This bracket joins a folding rotor arm to the two hub plates of a six-rotor aircraft. Datum: the fold pin's axis, x outward, y along the pin, z up.

- Plates: faces at z = -8 and z = 40, tabs 46 mm wide, ending at x = 14. From x = -4.3 outward the lower tab has a notch 33.2 mm wide, through which the arm drops; the folded arm rests on the notch's back edge. M3 screws from above at (-17, 0) and (7.5, ±19.5); from below at (-17, ±12) and (7.5, ±19.5).
- Pin: 5 mm, 45.1 mm between head and clip.
- Arm root: 32.6 mm wide. It swings from 8° above level to 77° below. Open, its upper back edge must stop at x = -13.5, z = 31.4. From x = 8.8 outward its top reaches z = 37.6 and rises.
- Lock shaft: upright on x = y = 0, 7.94 mm, with a 10 mm shoulder at z = 36 and a snap ring just above z = 40.
- Harness: a 14 mm rubber grip through the back at z = 16.
- Load: 52 N of thrust, 428 mm from the pin.
- Outdoors; 240 a year.

The thrust's 22.3 N m must end in a solid stop: 22.3 / 0.0314 = 0.71 kN on the back wall. I mill the bracket from 7075-T6, whose strength suits short M3 threads and a loaded edge. It is anodised, because bare 7075 pits outdoors.

It is a fork, open below and in front so that the arm can drop. The cheeks are 6 mm thick and 33 mm apart, which leaves the root 0.2 mm each side. They make the bracket 45 mm wide, to suit the pin. The back wall is 7.5 mm thick. The arm bears on it less than 5 mm under the roof, which props the wall there.

The roof is 4 mm thick, to lie between the lock shaft's shoulder and ring. It stops at x = 8, because the rising arm would strike it further out. The M3 threads run 7 mm deep, in the cheeks and the back wall. Each cheek also has a 16 mm window.

The model, in CadQuery:

```python
"""Arm bracket."""

import math
import cadquery as cq


def sin(degrees):
    return math.sin(math.radians(degrees))


def cos(degrees):
    return math.cos(math.radians(degrees))


PITCH = {2.5: 0.45, 3: 0.5, 4: 0.7, 5: 0.8}
TAP_RUN = 2  # core hole under a blind thread
LEAD_IN = 0.4  # chamfer at the mouth of each seat
PIN_D = 5
PLATE_T, DECK_Z, HUB_GAP = 2, 608, 48
FLOOR_Z = DECK_Z - PLATE_T - HUB_GAP
FOLD_Z = 566
FOLD_DROP = 20
DIHEDRAL = 8
FORK_IN = 16.5
FORK_OUT = 22.5
FORK_CORNER = 4.5
BRACKET_BACK, BRACKET_FRONT, ROOF_FRONT, ROOF_T = -21, 12, 8, 4
BRACKET_LOW, BRACKET_HIGH = FLOOR_Z - FOLD_Z, FLOOR_Z + HUB_GAP - FOLD_Z
ROOT_BACK = -9
ROOT_HIGH = 13
WALL_FACE = ROOT_BACK * cos(DIHEDRAL) - (ROOT_HIGH + FOLD_DROP) * sin(DIHEDRAL)  # thrust presses the arm root on this face
CHEEK_MID = (FORK_IN + FORK_OUT) / 2
BRACKET_TOP_SCREWS = [(-17, 0), (7.5, -CHEEK_MID), (7.5, CHEEK_MID)]
BRACKET_FOOT_SCREWS = [(-17, -12), (-17, 12), (7.5, -CHEEK_MID), (7.5, CHEEK_MID)]
BRACKET_THREAD, BRACKET_WAY = 7, (16, 14)  # cable way: height, bore
BRACKET_WINDOW = (-1, 19, 16)  # in each cheek: x, z, bore
LOCK_D = 8


def seat(body, plane, d, depth):
    """A bore that takes a pin, bush or tube, with a lead-in at its start."""
    return body.copyWorkplane(plane).cskHole(d, d + 2 * LEAD_IN, 90, depth)


def tapped_holes(body, plane, points, d, depth):
    return (
        body.copyWorkplane(plane)
        .pushPoints(points)
        .cboreHole(d - PITCH[d], d, depth, depth + TAP_RUN)
    )


# Fork between the plates: thrust presses the arm root on its back wall, and the lock shaft runs in its roof
roof = BRACKET_HIGH - ROOF_T
fork_gap = (
    cq.Workplane("YZ", origin=(WALL_FACE, 0, roof - 30))
    .rect(2 * FORK_IN, 60)
    .extrude(BRACKET_FRONT - WALL_FACE)
    .edges("|X")
    .fillet(FORK_CORNER)
)
roof_notch = cq.Workplane("XY", origin=(ROOF_FRONT, 0, 0)).box(
    BRACKET_FRONT - ROOF_FRONT, 2 * FORK_IN, BRACKET_HIGH, centered=(False, True, False)
)
bracket = (
    cq.Workplane("XY", origin=(BRACKET_BACK, 0, BRACKET_LOW))
    .box(
        BRACKET_FRONT - BRACKET_BACK,
        2 * FORK_OUT,
        BRACKET_HIGH - BRACKET_LOW,
        centered=(False, True, False),
    )
    .cut(fork_gap)
    .cut(roof_notch)
)

back = cq.Workplane("ZY", origin=(BRACKET_BACK, 0, BRACKET_WAY[0]))
bracket = seat(bracket, back, BRACKET_WAY[1], -BRACKET_BACK)
cheek = cq.Workplane("ZX", origin=(0, FORK_OUT, 0))
bracket = seat(bracket, cheek, PIN_D, 2 * FORK_OUT)

x, z, d = BRACKET_WINDOW
window = cq.Workplane("ZX", origin=(x, FORK_OUT, z))
bracket = bracket.copyWorkplane(window).hole(d, 2 * FORK_OUT)

top = cq.Workplane("XY", origin=(0, 0, BRACKET_HIGH))
bracket = bracket.copyWorkplane(top).hole(LOCK_D, ROOF_T)
bracket = tapped_holes(bracket, top, BRACKET_TOP_SCREWS, 3, BRACKET_THREAD)

foot = cq.Workplane("YX", origin=(0, 0, BRACKET_LOW))
foot_points = [(y, x) for x, y in BRACKET_FOOT_SCREWS]
bracket = tapped_holes(bracket, foot, foot_points, 3, BRACKET_THREAD)

result = bracket
```
